Needed: 120 a year, two per machine, for a jaw crusher working in rock dust. The part turns with the eccentric shaft at 275 rpm and seals the outer side of a swing-jaw bearing, without rubbing. It must also keep the bearing from moving outward.

Datum: the bearing's outer side face, outboard positive, in mm.

- Journal: 180.06 diameter, ending at 49. A spacer clamps against the journal's end and this part, which must finish flush.
- Bearing: inner ring 236 outside; the outer ring begins at 298 diameter and must not be touched.
- Jaw cover: bore 222, outer face at 29.5, with two grooves 8 deep, 250 to 266 and 282 to 298 in diameter. It stays with the jaw and may drift 1.3 along the shaft.
- Screw heads on the cover leave 400 diameter free.
- The part must come off from the outboard side with hand tools.

The neighbours ask for a 49 mm sleeve with the moving half of a labyrinth on it. A 320 mm flange on a 220 mm hub would waste much of a solid bar, so I sand-cast it in iron and turn it all over.

The bore is 180.01 mm, a shrink of 0.05 on the journal. That holds the ring against the bearing and loads the iron with only about 0.05 / 180 × 110 000 = 31 MPa. The hub bears on the bearing's inner ring alone.

Two tongues, 6 mm thick and 8 long, enter the cover's grooves with 1 mm at each side. At their ends, and under the flange, 2 mm is left, so the 1.3 mm drift can't make them touch. The flange is 12 mm thick and reaches 11 mm past the outer groove, which shields it from falling dust.

Four M8 holes in the hub's outer face take a puller.

The part in CadQuery (millimetres):

```python
"""Jaw seal ring. A light shrink fit, with tapped holes for a puller"""

import cadquery as cq

PITCH = {8: 1.25, 12: 1.75, 16: 2, 20: 2.5, 24: 3, 42: 4.5}
TAPPED = {8: 14, 12: 22, 16: 30}  # depth of thread under a screw
JOURNAL_D = 180
JOURNAL_X = 312
SHRINK = 0.06
RING_SHRINK = 0.05
JAW_BRG_W = 126
JAW_BRG_X = 200
JAW_BRG_OUT = JAW_BRG_X + JAW_BRG_W / 2
GASKET_T = 0.5
COVER_T = 20
JAW_SEAL_D = 220
SEAL_END_GAP = 2
TONGUE_W = 6
TONGUE_H = 8
TONGUE_STEP = 16
SEAL_FLANGE_T = 12
SEAL_FLANGE_W = 50
PULLER_D = 8
PULLER_SCREWS = 4
JAW_X = 272

JAW_COVER_OUT = JAW_X + GASKET_T + COVER_T
JAW_SEAL = JOURNAL_D + SHRINK - RING_SHRINK, JAW_SEAL_D, JOURNAL_X - JAW_BRG_OUT, JAW_COVER_OUT - JAW_BRG_OUT


def tongues(hub_d):
    """The inner radii of a labyrinth's two tongues."""
    return [hub_d / 2 + k * TONGUE_STEP for k in (1, 2)]


def bore_profile(d, length, lead_in):
    return [(d / 2 + lead_in, 0), (d / 2, lead_in), (d / 2, length)]


def seal_outside(hub_d, length, cover_face):
    hub, flange = hub_d / 2, cover_face + SEAL_END_GAP
    rim, tips, back = hub + SEAL_FLANGE_W, flange - TONGUE_H, flange + SEAL_FLANGE_T
    points = [(hub - 1, 0), (hub, 1), (hub, flange)]
    for r in tongues(hub_d):
        points += [(r, flange), (r, tips), (r + TONGUE_W, tips), (r + TONGUE_W, flange)]
    return points + [(rim, flange), (rim, back - 1), (rim - 1, back), (hub, back), (hub, length)]


def seal_ring(bore, hub_d, length, cover_face):
    """A sleeve whose flange carries the labyrinth's tongues"""
    section = seal_outside(hub_d, length, cover_face) + bore_profile(bore, length, 1.5)[::-1]
    return cq.Workplane("XZ").polyline(section).close().revolve(360, (0, 0), (0, 1))


puller_r = (JOURNAL_D + JAW_SEAL_D) / 4
pitch, depth = PITCH[PULLER_D], TAPPED[PULLER_D]

result = (
    seal_ring(*JAW_SEAL)
    .faces(">Z").workplane()
    .polarArray(puller_r, 0, 360, PULLER_SCREWS)
    .hole(PULLER_D, depth)
    .faces(">Z").workplane()
    .polarArray(puller_r, 0, 360, PULLER_SCREWS)
    .hole(round(PULLER_D - pitch, 1), depth + 3 * pitch)
)
```
